An air cylinder hangs on to its lower pivot through a pair of these, one either side of the middle, 30 mm apart. The pivot's hub is a ring 80 mm outside and 66 mm long; its axis is the datum. The cylinder's mounting plate, 175 mm square, lies 59 mm above that axis.

The cylinder pulls upwards, away from the pivot, with up to 11.3 kN shared by the two. It also rocks a few degrees as it works. Below the axis there is a fixed shelf, 60 mm down, which must not be touched. Quantity is 240 a year.

Each ear takes 5.65 kN in tension, which a flat plate does well. I use 8 mm S235, laser cut, with the hub's hole cut at 80.4 mm so that the ring slides in for welding.

Round the hole the plate has a radius of 52 mm. That leaves 11.8 mm of steel beside the hub, and 2 x 11.8 x 8 = 189 mm² carries the pull at 30 MPa. It also keeps 8 mm clear of the shelf. Because the end is round about the pivot, that gap stays the same as the cylinder rocks.

From the round, two straight flanks run tangentially to a foot 130 mm wide, 59 mm from the axis. The wide foot gives a long weld on the mounting plate and steadies the cylinder as it rocks. Nothing is machined.

CAD program (FreeCAD, mm):

```python
"""Clevis ear, drawn upside down: the pivot's axis is at the origin, and the foot for the mounting plate lies toward -y."""

import FreeCAD as App
import Part
from FreeCAD import Vector
from math import asin, atan2, cos, hypot, pi, sin

WEB_T = 8
BOSS_D = 80
CLEVIS_H = 59
EAR_W = 130

base = EAR_W
height = CLEVIS_H
radius = 52
bore = BOSS_D + 0.4
thickness = WEB_T

reach = hypot(base / 2, height)
slope = asin(radius / reach) + atan2(height, base / 2)
touch = Vector(radius * cos(pi / 2 - slope), radius * sin(pi / 2 - slope), 0)
touch_left = Vector(-touch.x, touch.y, 0)
foot_left = Vector(-base / 2, -height, 0)
foot_right = Vector(base / 2, -height, 0)

outline = Part.Wire([
    Part.LineSegment(foot_left, foot_right).toShape(),
    Part.LineSegment(foot_right, touch).toShape(),
    Part.Arc(touch, Vector(0, radius, 0), touch_left).toShape(),
    Part.LineSegment(touch_left, foot_left).toShape(),
])
piece = Part.Face(outline).extrude(Vector(0, 0, thickness))
piece = piece.cut(Part.makeCylinder(bore / 2, thickness + 2, Vector(0, 0, -1)))

result = piece
Part.show(result)
```
